The underwater vehicle has four straight members running fore and aft beside its hull. They hold the two end shells and give customers somewhere to mount samplers. I need that member, 8,000 a year.

Measure from its middle. There it is squeezed between two clamp halves bored 8 mm, and an M3 screw passes square through it into the hull, whose skin lies 7 mm from the member. Each end enters a shell socket of 8.1 mm bore whose floor is 238 mm from the middle; an M3 x 12 screw comes through that floor and reaches 8.5 mm past it. Accessories need M3 fixings every 50 mm from 50 to 200 mm on both sides, in line with the middle screw.

Allow for 15 N of accessory weight on one member, and 125 N of tether pull parallel to it, from a cleat near one end whose cord stands 17 mm off the member's axis. Salt and fresh water, wet for hours; the screws are stainless steel.

Nothing here asks for more than a straight round bar: 8 mm 6061-T6, sawn to 476 mm, drilled and tapped in a jig, then hard anodised with the threads masked. Masking leaves bare aluminium there, which salt water eats beside stainless steel, so every screw is set in insulating paste, and accessory holes left free are filled with it.

The ends are tapped M3, 12 mm deep, so the 8.5 mm of screw never bottoms. The eight accessory holes are tapped right through, which gives the full 8 mm of thread and lets the rod be fitted either way round. Screws enter from outside only, as the hull is 7 mm behind; one that reaches 15 mm in from the rod's outer face touches it. The middle hole is plain, 3.4 mm, because its screw must pull the clamp onto the hull and not thread into the rod.

The worst section is at a cross hole. With 15 N midway between clamp and shell, taken as a simple span, the moment is 15 x 238 / 4 = 893 N mm. Over 22 mm³ that is about 40 MPa. The tether's 125 N adds about 5 MPa on the 27 mm² left beside the hole. Its cord's 17 mm of offset also bends the rod, by at most 125 x 17 = 2125 N mm, or about 97 MPa. Even if all three met at one hole they would make about 142 MPa, and 6061-T6 yields at 240 MPa or more.

CAD program (CadQuery, mm):

```python
"""Rod."""

import cadquery as cq

CLEAR = {2.2: 2.5, 2.5: 2.9, 2.9: 3.2, 3: 3.4, 4: 4.5}  # clearance holes by screw size
ROD_D = 8
ROD_END = 238
ROD_THREAD = 12
ROD_HOLES = (-200, -150, -100, -50, 50, 100, 150, 200)  # M3 seats for accessories

result = (
    cq.Workplane("XY")
    .circle(ROD_D / 2)
    .extrude(ROD_END, both=True)
    .faces(">Z")
    .workplane()
    .hole(3, ROD_THREAD)
    .faces("<Z")
    .workplane()
    .hole(3, ROD_THREAD)
    .copyWorkplane(cq.Workplane("XZ", origin=(0, -ROD_D / 2, 0)))
    .pushPoints([(0, z) for z in ROD_HOLES])
    .hole(3, ROD_D)
    .pushPoints([(0, 0)])
    .hole(CLEAR[3], ROD_D)
)
```
